- Purpose: carries compressed air, up to 6.9 bar, down through a vacuum chamber to a small actuator.
- Datum: floor of the actuator's socket, z = 0, tube upright. The socket is 6.4 mm across and 4 mm deep; the joint is brazed.
- Far end: a quarter-inch compression union, 250 to 280 mm up. It needs a plain 6.35 mm tube.
- A bought flow restrictor, 3.175 mm across and 3.2 long, presses into that end.
- The head's cover has a 7.3 mm hole round this tube and must slide up it by 120 mm for service.
- A neighbouring water tube leans across behind from z = 150 upwards, so the union's nut wants room towards the front.
- Vacuum outside, 130 °C bakeout. 200 a year.

A standard outside of 6.35 mm is given, so the wall is the main choice. I take 1.7 mm, far more than 6.9 bar needs, because the 2.95 mm bore then leaves metal for the restrictor. The tip is reamed to 3.155 mm, 3.7 mm deep, for a 0.02 mm press fit. A thin-walled tube would let the restrictor fall through.

The first 130 mm is straight, so the cover can slide up it. Then one bend of 3.7° at 19 mm radius leads another 131 mm forwards, and the tip ends 8.5 mm in front of the socket's axis, further from the water tube. The end is plain and straight well beyond what the union grips.

304L tube suits both the bender and the brazing furnace.

The model, in CadQuery:

```python
"""Air tube."""

from math import cos, radians, sin, tan
import cadquery as cq

TIGHT = 0.02
TUBE_D = 6.35
BEND_R = 19
AIR_WALL = 1.7
ORIFICE_D = 3.175
ORIFICE_L = 3.2
AIR_RUNS = [(131, 0), (131, 3.7)]

(rise, _), (length, angle) = AIR_RUNS
dx, dz = sin(radians(angle)), cos(radians(angle))
setback = BEND_R * tan(radians(angle) / 2)
end_x, end_z = length * dx, rise + length * dz

path = (
    cq.Workplane("XZ")
    .moveTo(0, 0)
    .lineTo(0, rise - setback)
    .tangentArcPoint((setback * dx, rise + setback * dz), relative=False)
    .lineTo(end_x, end_z)
)

tube = (
    cq.Workplane("XY")
    .circle(TUBE_D / 2)
    .circle(TUBE_D / 2 - AIR_WALL)
    .sweep(path)
)

tube_end = cq.Plane(origin=(end_x, 0, end_z), xDir=(dz, 0, -dx), normal=(dx, 0, dz))
orifice = (
    cq.Workplane(tube_end)
    .workplane(offset=-ORIFICE_L - 0.5)
    .circle((ORIFICE_D - TIGHT) / 2)
    .extrude(ORIFICE_L + 0.5 + 1)
)

result = tube.cut(orifice)
```
